A hollow vertical shaft turns the lower plate of a lapping machine at up to 60 rpm, while a second shaft turns inside it. Depths are from its top face.

- Plate support: recess of 160 mm on the top end, six M10 screws on a 132 mm circle.
- Two taper roller bearings 32024 (120 x 180 x 38), the cones' backs outward, at 73 to 111 and 307 to 345 mm. A nut under the lower one sets their play.
- Shaft seal for 140 mm, at 58 to 70 mm; slurry with alumina may reach it.
- Gear wheel with a 110 mm bore, 40 mm wide, at 371 to 411 mm, held by a nut from below.
- The inner shaft runs in two ball bearings 6012 (60 x 95 x 18), one flush with the top, one ending at 435 mm. Between them it carries a spacer 70 mm across.
- Load: 1,500 N on the plate, besides its weight; torque up to 530 N·m.
- The plate may run out by 0.05 mm.
- One per machine, 60 a year.

Bearings set the size here, not torque: 530 N·m gives about 7 MPa of torsion, even if only a tube of 95 over 82 mm is counted, down to the floor of the keyseat. The 82 mm bore clears the spacer by 6 mm and leaves a shoulder for both inner bearings.

I turn it from hollow bar in C45. All seats, inside and out, and the flange's top face are ground true to one another. An error outside or on that face would show as runout of the plate, which is 610 mm across and so wobbles nearly four times as much as the face. An error inside would show as runout of the inner shaft.

Outside, the diameters fall from top to bottom: 140, 120, 110 mm. Bearings and wheel therefore all go on from below. The upper cone sits 0.03 mm tight against the 140 mm shoulder. The lower one has only 0.01 mm, so that its nut can still move it. Between them the shaft is 119 mm, and there the upper cone slides freely.

The seal's land is induction hardened against the alumina. The flange is 30 mm thick and takes the M10 threads, 20 mm deep. A 20 mm wide key drives from the wheel.

The model, in CadQuery:

```python
"""Plate shaft. Its lower end is z = 0, and the flange is on top.
Names that end in _Z are heights above the machine's floor, where the top face is at 845."""

from math import dist

import cadquery as cq

SEAT, SLIP, RUN = 0.01, 0.02, 0.06  # a shaft is so much over a bearing's bore, under a keyed hub's, under a running bore
SNUG = 0.01
CONE_FIT = 0.03
EDGE, LEAD_IN = 0.5, 1.5  # chamfers on turned edges, and where a seal or a large ring is led on
UNDERCUT_W, UNDERCUT_DEPTH = 2.5, 0.3  # DIN 509, at ground shoulders
PITCH = {10: 1.5, 110: 2, 120: 2}
THREAD_L = {10: 20}  # of blind threads
KEY = {110: (20, 12, 7.5)}  # DIN 6885: width, height, depth in the shaft
LOCK_NUT = {110: (145, 19, 12, 5), 120: (155, 20, 12, 5)}  # DIN 981: outside, height, slot's width and depth
TAB_SLOT = {110: (12, 5), 120: (14, 5)}  # in the shaft: width, depth
SPINDLE_BEARING = (120, 180, 38)  # 32024: bore, outside, width
SUN_BEARING = (60, 95, 18)  # 6012
HOUSING_SEAL = (140, 170, 12)

BED_Z = 500
PLATE_TRAIN_Z = 434
PLATE_TRAIN_W = 40
PLATE_TRAIN_TOP_Z = PLATE_TRAIN_Z + PLATE_TRAIN_W
HOUSING_TOP_Z = 772
PLATE_SHAFT_Z, PLATE_SHAFT_BORE, SEAL_LAND, FLANGE_Z, FLANGE_TOP_Z, FLANGE_D = 410, 82, 25, 815, 845, 160
PLATE_KEY = (110, 32, PLATE_TRAIN_Z + 22)


def side(steps, outward=1):
    """Profile points of steps that rise from the shaft's lower end: diameter, up to, chamfers at the lower and upper end."""
    points, low = [], PLATE_SHAFT_Z
    for d, high, lower, upper in steps:
        r, z0, z1 = d / 2, low - PLATE_SHAFT_Z, high - PLATE_SHAFT_Z
        points += [(r - outward * lower, z0), (r, z0 + lower), (r, z1 - upper), (r - outward * upper, z1)]
        low = high
    return points


def nut_thread(size, face):
    """Steps: the thread for a lock nut under face; its relief lies inside what the nut holds."""
    pitch = PITCH[size]
    return [(size, face, 0.75 * pitch, EDGE), (size - 1.5 * pitch, face + 2 * pitch, 0, 0)]


def slot(length, width, floor, end, z):
    """A cutter for a slot along the shaft, on its +X side."""
    return (
        cq.Workplane("YZ", origin=(floor, 0, z - PLATE_SHAFT_Z))
        .slot2D(length, width, 90)
        .extrude(end - floor)
    )


def keyseat(d, length, z):
    width, height, depth = KEY[d]
    return slot(length, width, d / 2 - depth, d / 2 + 1, z)


def tab_slot(size, face):
    """The slot for a tab washer that lies under face."""
    width, depth = TAB_SLOT[size]
    run = LOCK_NUT[size][1] + 7
    return slot(run + width, width, size / 2 - depth, size / 2 + 3, face - run / 2)


(bore, outside, width), wheel, inner = SPINDLE_BEARING, PLATE_KEY[0], SUN_BEARING[1] - SNUG
top = FLANGE_TOP_Z - PLATE_SHAFT_Z

outer_steps = [
    *nut_thread(wheel, PLATE_TRAIN_Z),
    (wheel - SLIP, PLATE_TRAIN_TOP_Z, EDGE, 0),
    *nut_thread(bore, BED_Z),
    (bore + SEAT, BED_Z + width + 2, EDGE, (1 + SEAT) / 2),
    (bore - 1, HOUSING_TOP_Z - width, 0, 0),
    (bore + CONE_FIT, HOUSING_TOP_Z - UNDERCUT_W, (1 + CONE_FIT) / 2, 0),
    (bore - 2 * UNDERCUT_DEPTH, HOUSING_TOP_Z, 0, 0),
    (HOUSING_SEAL[0], HOUSING_TOP_Z + SEAL_LAND, LEAD_IN, EDGE),
    (HOUSING_SEAL[0] - 1, FLANGE_Z, 0, 0),
    (FLANGE_D - RUN, FLANGE_TOP_Z, EDGE, EDGE),
]
bore_steps = [
    (inner, PLATE_SHAFT_Z + SUN_BEARING[2], EDGE, 0),
    (PLATE_SHAFT_BORE, FLANGE_TOP_Z - SUN_BEARING[2], EDGE, EDGE),
    (inner, FLANGE_TOP_Z, 0, EDGE),
]
points = side(outer_steps) + side(bore_steps, -1)[::-1]
profile = [p for k, p in enumerate(points) if dist(p, points[k - 1]) > 1e-6]

part = (
    cq.Workplane("XZ")
    .polyline(profile)
    .close()
    .revolve(360, (0, 0, 0), (0, 1, 0))
    .cut(keyseat(*PLATE_KEY))
    .cut(tab_slot(wheel, PLATE_TRAIN_Z))
    .cut(tab_slot(bore, BED_Z))
)

# Blind threads, with the core hole drilled two and a half pitches further
core = 10 - PITCH[10]
end = top - THREAD_L[10]
floor = end - 2.5 * PITCH[10]
tapped = (
    cq.Workplane("XZ")
    .polyline([(0, top), (5, top), (5, end), (core / 2, end), (core / 2, floor), (0, floor - 0.3 * core)])
    .close()
    .revolve(360, (0, 0, 0), (0, 1, 0))
    .val()
)
flange_screws = cq.Workplane("XY").polarArray(66, 30, 360, 6).eachpoint(lambda loc: tapped.moved(loc))

result = part.cut(flange_screws)
```
